- Keeps a strapped 500 g battery from sliding on a drone's smooth carbon roof plate, and off the screw heads.
- Datum on the plate: x forward, y left, origin on the centre line.
- Screw heads, 5.7 mm across and 1.65 mm high: (32, ±12), (-30, ±14.5), (-77, ±16). They must come out with the pad in place.
- The plate's half-width: 18.4 mm at x 22, 20.5 at 15, 18.9 at 1, 22.7 at -16, 16 from -45 to -65.
- Plate windows to be left open, by corners. Middle: (-17, 0), (-27, ±6.5), (-41.5, 0). On both sides: (8, 4), (25.5, 4), (20.5, 12.5); (11, 11.5), (-6, 11), (-16.5, 15.5), (-21.5, 11), (-10, 4), (1.5, 4); (-36.5, 9.5), (-66.5, 9.5), (-60.5, 4.5), (-48.5, 4.5).
- Load: 35 N downward, with vibration, sun and damp.
- 2,000 a year.

Grip and weather point to rubber, and EPDM stands sun and damp. The pad is flat with a fixed outline, so one stroke of a steel-rule die cuts edge and windows together from adhesive-backed strip. The adhesive holds it without screws under the battery.

Thickness follows from the screw heads. At 3 mm the battery lies 1.35 mm above heads of 1.65 mm. The load hardly squeezes it: 35 N over more than 2,000 mm² is under 0.02 MPa.

The pad is about 105 mm long and follows the plate's edge just inside it. Its pointed front end passes between the front screws, and it ends short of the rear ones. The middle pair falls within its length, so the edge is notched there, with about 0.6 mm clear of the heads. All six screws come out without peeling the pad.

The seven windows match the plate's, which also saves rubber.

The model, in build123d:

```python
"""Battery pad."""

from build123d import *

PAD_T = 3.0
DECK_WINDOW = [(-17, 0, 1), (-27, 6.5, 2), (-41.5, 0, 1)]
DECK_SIDE_WINDOWS = [
    [(8, 4, 1), (25.5, 4, 1), (20.5, 12.5, 1)],
    [(11, 11.5, 1), (-6, 11, 25), (-16.5, 15.5, 1.5), (-21.5, 11, 1), (-10, 4, 10), (1.5, 4, 4)],
    [(-36.5, 9.5, 1), (-66.5, 9.5, 1), (-60.5, 4.5, 2), (-48.5, 4.5, 3)],
]
PAD_OUTLINE = [
    (33.5, 0, 3), (25, 9.5, 10), (22, 18, 5), (15, 20.5, 8), (1, 17, 35), (-15.5, 22.5, 6), (-26.5, 18.5, 1.5), (-26.5, 11, 3),
    (-33, 11, 3), (-35.5, 16, 1.5), (-44, 15.5, 30), (-70.5, 15.5, 5), (-73, 5, 5), (-70, 0, 2),
]


def flipped(corners):
    return [(x, -y, r) for x, y, r in reversed(corners)]


def whole(half):
    """A symmetric outline from its left half."""
    return half + [c for c in flipped(half) if c[1]]


def rounded(corners):
    """A face from corners (x, y, radius)."""
    with BuildSketch() as sketch:
        with BuildLine():
            Polyline([corner[:2] for corner in corners], close=True)
        make_face()
        for x, y, radius in corners:
            if radius:
                fillet(sketch.vertices().sort_by_distance((x, y, 0))[0], radius)
    face = sketch.face()
    return face if face.normal_at().Z > 0 else -face


def cut_windows(middle, sides, thickness):
    """Cuts windows on the centre line, and pairs of windows beside it."""
    for corners in [*map(whole, middle), *sides, *map(flipped, sides)]:
        extrude(rounded(corners), thickness, mode=Mode.SUBTRACT)


with BuildPart() as part:
    extrude(rounded(whole(PAD_OUTLINE)), PAD_T)
    cut_windows([DECK_WINDOW], DECK_SIDE_WINDOWS, PAD_T)

result = part.part
```
